An unmanned helicopter's tail boom, a 45 mm tube, needs a smooth cover, and this part is its left half. Measured from the boom's axis at the cover's front edge, the body ahead ends in a section that reaches 132 mm up, 140 down and 117 out. A former offers two M5 threads, square to the cover's section, whose axes cross its skin 13 mm aft, 112 up and 96 down. Two struts rise from ahead and below to a clamp 931 mm aft, which must stay open to inspection. A rubber sleeve of 49 mm on the boom carries the rear end about 1,350 mm aft, and an aerial lead leaves there, 33 mm above the axis. The right half meets this one on the centre plane. It sees sun, rain and rotor wash of about 17 m/s; 60 are needed a year, on cheap tooling.

The cover carries only rotor wash, about 0.5 x 1.2 x 17² = 170 Pa, so a thin skin will do. Sunlight points to ASA. At 60 a year a sheet of 3 mm formed over one raised tool, then routed and painted, costs far less than a mould for a part almost 1.5 m long. At the front about 460 mm of skin, with the tool's run past the centre plane, is drawn from 273 mm of flat sheet, so the 3 mm thin to an average of about 3 x 273 / 460 = 1.8 mm, the wall drawn.

The section starts as the body's own and tapers aft to a rounded end with a small swept fin. Corners are blended and the top and bottom faces have draft, so the sheet lifts off the tool there. A flat rear end face square to the centre plane would have none over a depth of about 39 mm, tool run-on included, and the shrinking sheet would grip it. So this face leans forward by 3° toward its outer side, about 2 mm over that depth. All openings are routed afterwards: a 40 mm hole beside the strut clamp, half of a belly slot 126 mm long for the struts, and half holes of 49 and 6 mm at the rear for sleeve and lead. The two screw holes are 6.5 mm for M5, which leaves play for heat and forming error. The centre edge is trimmed for a 0.15 mm glue line against the other half.

The part in CadQuery (millimetres):

```python
"""Left fairing. x points forward, y to the left and z up. The boom's axis is y = 0, z = 776, and the cover's front edge is at x = -598.6."""

import math
import cadquery as cq

SKIN = 1.8
SKIRT = 14  # the forming tools run on past the centre plane
SEAM_X = -598
TAIL = dict(
    crown=[(-1990, 826), (-1850, 833), (-1540, 842), (-1170, 862), (-1140, 862), (-1078, 838), (-1060, 835), (-1030, 837), (-980, 870), (-955, 876), (-770, 891), (-598, 908), (-560, 912)],
    deck=[(-1990, 824), (-1850, 831), (-1540, 840), (-1170, 859), (-1140, 859), (-1078, 836), (-1060, 833), (-1030, 835), (-980, 867), (-955, 873), (-770, 887), (-598, 903), (-560, 907)],
    ridge=[(-1990, 9), (-1540, 11), (-1170, 16), (-1060, 26), (-955, 24), (-770, 32), (-598, 42), (-560, 44)],
    shoulder=[(-1990, 819), (-1850, 825), (-1540, 833), (-1170, 848), (-1140, 848), (-1078, 833), (-1060, 831), (-1030, 832), (-980, 854), (-955, 859), (-770, 871), (-598, 882), (-560, 885)],
    beam=[(-1990, 36), (-1540, 42), (-1170, 53), (-968, 66), (-770, 89), (-598, 117), (-560, 124)],
    bilge=[(-1990, 35), (-1540, 40), (-1170, 49), (-968, 59), (-770, 78), (-598, 101), (-560, 107)],
    belly=[(-1990, 736), (-1700, 733), (-1430, 731), (-1170, 728), (-968, 715), (-795, 691), (-675, 660), (-598, 636), (-560, 622)],
    round=[(-1990, 28), (-1540, 30), (-1170, 38), (-968, 46), (-770, 60), (-598, 70), (-560, 72)],
)


def guide(line, x):
    """A guide line's size at x, on a curve that passes through its points and never overshoots."""
    rates = [(b[1] - a[1]) / (b[0] - a[0]) for a, b in zip(line, line[1:])]
    slopes = [rates[0], *(2 * p * q / (p + q) if p * q > 0 else 0 for p, q in zip(rates, rates[1:])), rates[-1]]
    k = min(max(sum(p[0] <= x for p in line) - 1, 0), len(line) - 2)
    (x0, a), (x1, b) = line[k : k + 2]
    h, t = x1 - x0, (x - x0) / (x1 - x0)
    return (1 + 2 * t) * (1 - t) ** 2 * a + t * (1 - t) ** 2 * h * slopes[k] + t * t * (3 - 2 * t) * b + t * t * (t - 1) * h * slopes[k + 1]


def station(lines, x, skirt, draft=0.03):
    """Points of the right half's section at x, from the crown round to the belly: a polygon with blended corners."""
    crown, deck, ridge, shoulder, beam, bilge, belly, r = (guide(line, x) for line in lines.values())
    flank = 0.16 * (beam - ridge) + 0.1 * (crown - deck)
    waist = belly + 0.55 * (shoulder - belly)
    corners = [cq.Vector(x, -y, z) for y, z in ((-skirt, crown + skirt * draft), (ridge - 0.05 * (crown - deck), crown - ridge * draft), (ridge + flank, deck - flank * 0.1), (beam, shoulder), (beam, waist), (bilge, belly + bilge * draft), (-skirt, belly - skirt * draft))]
    legs = list(zip(corners, corners[1:]))
    share = [(0, 1 - 0.18), (0.45, 0.55), (0.14, 0.18), (0.72, 0.76), (0.6, 1 - r / (waist - belly) * 0.55 - 0.1), (r / (bilge + skirt), 1)]
    share[4] = (0.55 * share[4][1], share[4][1])
    ends = [(a + (b - a) * s, a + (b - a) * t) for (a, b), (s, t) in zip(legs, share)]
    points = [ends[0][0] + (ends[0][1] - ends[0][0]) * t for t in (0, 0.35, 0.65, 0.87)]
    for k, count in enumerate((5, 5, 9, 5, 8)):
        a, c, b = ends[k][1], corners[k + 1], ends[k + 1][0]
        points += [a * (1 - t) ** 2 + c * (2 * t * (1 - t)) + b * (t * t) for t in ((i + 0.5) / count for i in range(count))]
        if k == 3:
            points += [b + (ends[4][1] - b) * t for t in (0.3, 0.75)]
    return points + [ends[5][0] + (ends[5][1] - ends[5][0]) * t for t in (0.1, 0.3, 0.6, 1)]


def hull(lines, inset, start, end, rake, edge, draft=0, step=12):
    """The right half of a lofted body, inset from its skin. It is cut square at start; at end it closes in a face that leans by rake, and by draft toward its outer side, with a round edge."""
    way, last = math.copysign(1, end - start), end - math.copysign(edge, end - start)
    level = (guide(lines["crown"], end) + guide(lines["belly"], end)) / 2
    xs = [start + (last - start) * k / 1000 for k in range(1001)]
    run = [0]
    for a, b in zip(xs, xs[1:]):
        run.append(run[-1] + math.hypot(b - a, max(abs(guide(lines[n], b) - guide(lines[n], a)) for n in ("crown", "belly"))))
    count = round(run[-1] / step)
    stops = [run[-1] * i / count for i in range(count + 1)]
    spans = [(min(sum(r <= s for r in run) - 1, 999), s) for s in stops]
    places = [xs[k] + (xs[k + 1] - xs[k]) * (s - run[k]) / (run[k + 1] - run[k]) for k, s in spans]
    lean = lambda x, points: [p + cq.Vector(way * (rake * (p.z - level) + draft * p.y) * max(1 - abs(last - x) / 110, 0) ** 2, 0, 0) for p in points]
    rows = []
    for x in places:
        here, aft, fore = (station(lines, x + d, SKIRT) for d in (0, -2, 2))
        ways = [(b - a).normalized() for a, b in zip(here, here[1:])]
        normals = [(ways[max(j - 1, 0)] + ways[min(j, len(ways) - 1)]).cross(fore[j] - aft[j]).normalized() for j in range(len(here))]
        points = [p - (cq.Vector(0, n.y, n.z) if x in (places[0], places[-1]) else n) * inset for p, n in zip(here, normals)]
        rows.append(lean(x, points))
    wide, high = -min(p.y for p in points) + SKIRT, (points[0].z - points[-1].z) / 2
    for angle in (40, 80):
        ahead, less = (edge - inset) * math.sin(math.radians(angle)), (edge - inset) * (1 - math.cos(math.radians(angle)))
        rows.append(lean(last, [cq.Vector(last + way * ahead, SKIRT + (p.y - SKIRT) * (1 - less / wide), level + (p.z - level) * (1 - less / high)) for p in points]))
    return cq.Solid.makeLoft([cq.Wire.assembleEdges([cq.Edge.makeSpline(row, parameters=list(range(len(row)))), cq.Edge.makeLine(row[-1], row[0])]) for row in rows])


def spot(lines, x, z):
    """The point of the right skin at x and z, and the outward normal there."""
    here, aft, fore = (station(lines, x + d, SKIRT) for d in (0, -2, 2))
    j = next(j for j in range(4, len(here)) if here[j].z < z)
    t = (z - here[j - 1].z) / (here[j].z - here[j - 1].z)
    on = lambda points: points[j - 1] + (points[j] - points[j - 1]) * t
    return on(here), (here[j] - here[j - 1]).cross(on(fore) - on(aft)).normalized()


FAIRING_END = dict(end=-1962, rake=0.3, edge=14, draft=0.055)  # 3 degrees of draft, so that the sheet lifts off the end face
END_FIN = [(-1815, 815), (-1966, 937), (-2053, 937), (-2046, 843), (-1940, 815)]  # outline of the end fin's flat side
END_FIN_HALF, END_FIN_R = 12, 4


def fairing_form(inset):
    """The right half of the boom fairing with its end fin, as one solid."""
    middle = sum((cq.Vector(x, 0, z) for x, z in END_FIN), cq.Vector()) * (1 / len(END_FIN))
    flat, foot = ([middle + (cq.Vector(x, 0, z) - middle) * size + cq.Vector(0, y, 0) for x, z in END_FIN] for size, y in ((0.95, END_FIN_R - END_FIN_HALF), (1.04, 6)))
    sides = [[flat[k - 1], flat[k], foot[k], foot[k - 1]] for k in range(len(flat))]
    faces = [cq.Face.makeFromWires(cq.Wire.makePolygon(ring, close=True)) for ring in (flat, foot, *sides)]
    core = cq.Solid.makeSolid(cq.Shell.makeShell(faces))
    fin = cq.Workplane(obj=core).union(cq.Workplane(obj=core.shell([], END_FIN_R - inset)))
    return cq.Workplane(obj=hull(TAIL, inset, SEAM_X + 20 + 3 * inset, **FAIRING_END)).union(fin)


FAIRING_SCREWS = [(-612, 888), (-612, 680)]
SKIN_HOLE = 6.5
BOOM_D, BOOM_Z = 45, 776
STRUT_X = -1530
ACCESS_HOLE = (STRUT_X, 765, 40)
STRUT_SLOT = ([(STRUT_X - 16, 27), (STRUT_X - 16, -27), (-1420, -34), (-1420, 34)], 8)
END_HOLES = [(BOOM_Z, BOOM_D + 4), (BOOM_Z + 33, 6)]  # boom, aerial lead
BOND_LINE = 0.15


def fairing_spots():
    """Where the right fairing's screws sit, and the way that each points across the boom."""
    return [(p, cq.Vector(0, n.y, n.z).normalized()) for p, n in (spot(TAIL, *s) for s in FAIRING_SCREWS)]


def formed_fairing():
    half = cq.Workplane(origin=(SEAM_X - 0.6 - 1600, -300 - BOND_LINE / 2, 400)).box(1600, 300, 700, centered=False)
    return fairing_form(0).intersect(half).cut(fairing_form(SKIN))


def make_right_fairing():
    x, z, d = ACCESS_HOLE
    corners, r = STRUT_SLOT
    part = (
        formed_fairing()
        .cut(cq.Workplane("XZ", origin=(x, -10, z)).circle(d / 2).extrude(70))
        .cut(cq.Workplane(origin=(0, 0, 700)).polyline(corners).close().extrude(70).edges("|Z").fillet(r))
    )
    for z, d in END_HOLES:
        part = part.cut(cq.Workplane("YZ", origin=(-2000, 0, z)).circle(d / 2).extrude(70))
    for p, n in fairing_spots():
        part = part.cut(cq.Workplane(cq.Plane(p, (1, 0, 0), n)).circle(SKIN_HOLE / 2).extrude(8, both=True))
    return part


result = make_right_fairing().mirror("XZ")
```
